- Two of these hold the lid of an air-pressurised glue tank down. Each is screwed to the lid and pinned to a lug on the tank.
- Datum: the cross pin's axis, at the lug's middle.
- Pin: 10 mm, horizontal, 54.4 between its head and its clip.
- Lug: 25 wide, its top 14 above the pin. A shelf lies 10.5 below.
- Lid: a vertical flat 8 inward of the pin's axis, from 30 to 58 above it, with two M8 threads at ±11, 45 above.
- Tank wall: 10.8 inward of the pin's axis at its nearest.
- Worst load: 5.7 kN upward on each yoke, with the relief valve blowing at 7 bar.
- The pin is drawn at every cartridge change.
- 400 a year.

The shape is a thick fork: 54 x 66 x 16 mm, with a 26 mm slot that drops over the lug. I mill it from 6061-T6 and drill the pin's hole through both legs in a jig, so that they share the load.

The weakest place is at that 10.2 mm hole. Each leg is 14 mm wide and has 16 - 10.2 = 5.8 mm left, so the two carry 5.7 kN on 162 mm², or 35 MPa. That leaves ample room for wear.

The pin stands 8 mm out from the lid's face, which tries to tip the yoke. About the lid's lower edge, that pulls 1.5 kN on each M8. If friction slips, the screws also take 78 MPa in shear. Their heads are sunk 8.5 mm, with 7.5 mm of metal beneath. The slot ends 6 mm above the lug, so only the pin carries the load.

The model, in OpenSCAD:

```openscad
// Lid yoke, drawn in its place on the tank. The origin is on the tank's axis at the foot of its wall, with z up and -y outward; the pin's axis lies along x at y = -87, z = 301.

$fn = 96;
eps = 0.01;

CLEAR = 9;  // M8, ISO 273 medium
COUNTERBORE = 14;
LID_FLAT = 79;
YOKE_SIZE = [54, 16, 66];
YOKE_GAP = [26, 30];
YOKE_LOW = 291;
YOKE_SCREWS = [11, 346];
YOKE_PIN = [10, 301];

YOKE_MID = LID_FLAT + YOKE_SIZE[1] / 2;
YOKE_SINK = 8.5;

module panel(x0, x1, y0, y1, r) {
    translate([x0 + r, y0 + r])
        offset(r = r)
            square([x1 - x0 - 2 * r, y1 - y0 - 2 * r]);
}

// Hole along +y from the origin, counterbored at its start
module counterbored(depth, sink) {
    rotate([-90, 0, 0]) {
        translate([0, 0, -eps]) cylinder(d = CLEAR, h = depth + 2 * eps);
        translate([0, 0, -eps]) cylinder(d = COUNTERBORE, h = sink + eps);
    }
}

module lid_yoke() {
    w = YOKE_SIZE[0];
    t = YOKE_SIZE[1];
    h = YOKE_SIZE[2];
    difference() {
        translate([0, -LID_FLAT, 0])
            rotate([90, 0, 0])
                linear_extrude(height = t)
                    difference() {
                        panel(-w / 2, w / 2, YOKE_LOW, YOKE_LOW + h, 2);
                        panel(-YOKE_GAP[0] / 2, YOKE_GAP[0] / 2, YOKE_LOW - 5, YOKE_LOW + YOKE_GAP[1], 3.5);
                    }
        for (x = [-YOKE_SCREWS[0], YOKE_SCREWS[0]])
            translate([x, -LID_FLAT - t, YOKE_SCREWS[1]])
                counterbored(t, YOKE_SINK);
        translate([0, -YOKE_MID, YOKE_PIN[1]])
            rotate([0, 90, 0])
                cylinder(d = YOKE_PIN[0] + 0.2, h = w + 2 * eps, center = true);
    }
}

lid_yoke();
```
